We need the outer frame of a caravan oven rack, 30,000 a year. Measure y forward from its rear bar's axis and z up from the tops of the oven's runners.

Grid rods lie across its straight front and rear bars, at y = 0 and 330, every 25 mm from x = -175 to 175. The oven walls are 407 mm apart, with 10 mm ribs. The runners, from y = 265 to 330, carry the frame's sides. A full-depth ledge lies at z = -15; separate hooks, fixed inside the rear bar at x = ±184, hold the rear up on it. Anti-tilt ribs, underside z = 9, end at y = 185.

Drawn out, it must stop itself on the runners after at least 140 mm, rear corners still under those ribs. Lifting the front must free it. At the stop one front corner may carry 28 N. It works at 250 °C, near food, and is stored damp.

The frame is a single ring of C9D wire, reckoned as S355, CNC bent and butt welded once. The joint goes in the front bar, between two rods, so it touches neither the runners nor a rod's seat.

At the stop the front bar hangs 169 mm ahead of the runner. Wire of 6 mm takes 28 × 169 / 21.2 = 223 MPa there; 5 mm would reach about 385 MPa, past the 250 MPa or so at which hot steel yields. It also leaves 3 mm below the anti-tilt ribs, so the frame slides freely.

The width is 404 mm, which leaves 3 mm of side play; heat takes at most 1.1 mm of it.

The stop is bent into each side as a V with 40 degree flanks, centred at y = 75. It meets the runner after about 165 mm, with the rear bar's axis still 16 to 20 mm inside the end of the anti-tilt rib. Its foot reaches down to the ledge, and lifting the front carries it over the runner. All bends share one 10 mm radius, so one tool makes them.

Nickel and chromium plating, done after all welding, is meant to keep off rust.

The model, in CadQuery:

```python
"""Frame. One ring of wire, with a pull-out stop kinked down in each side.

Here z = 0 is the middle of the straight wires, 3 mm above the tops of the runners.
"""

from math import radians, sin, tan
import cadquery as cq

FRAME_WIRE = 6  # diameter
WIDTH = 404  # over the side wires
DEPTH = 330
FRAME_R = 10  # corners and kinks
KINK_Y = 75  # from the rear bar
KINK_DROP = 18  # to where the flanks meet; kinks and hooks reach equally low
KINK_ANGLE = 40
SIDE_X = (WIDTH - FRAME_WIRE) / 2
KINK_RUN = KINK_DROP / tan(radians(KINK_ANGLE))
SIDE = [(DEPTH, 0), (KINK_Y + KINK_RUN, 0), (KINK_Y, -KINK_DROP), (KINK_Y - KINK_RUN, 0), (0, 0)]
FRAME_PATH = [(SIDE_X, y, z) for y, z in SIDE] + [(-SIDE_X, y, z) for y, z in reversed(SIDE)]


def bend(before, corner, after, radius):
    """Start, middle and end of the arc that rounds a corner."""
    u = (before - corner).normalized()
    v = (after - corner).normalized()
    half = u.getAngle(v) / 2
    run = radius / tan(half)
    middle = corner + (u + v).normalized() * (radius / sin(half) - radius)
    return corner + u * run, middle, corner + v * run


points = [cq.Vector(*p) for p in FRAME_PATH]
bends = [
    bend(points[i - 1], points[i], points[(i + 1) % len(points)], FRAME_R)
    for i in range(len(points))
]

edges = []
for i, (start, middle, end) in enumerate(bends):
    edges.append(cq.Edge.makeLine(bends[i - 1][2], start))
    edges.append(cq.Edge.makeThreePointArc(start, middle, end))
path = cq.Wire.assembleEdges(edges)

result = (
    cq.Workplane("YZ", origin=bends[-1][2].toTuple())
    .circle(FRAME_WIRE / 2)
    .sweep(path)
)
```
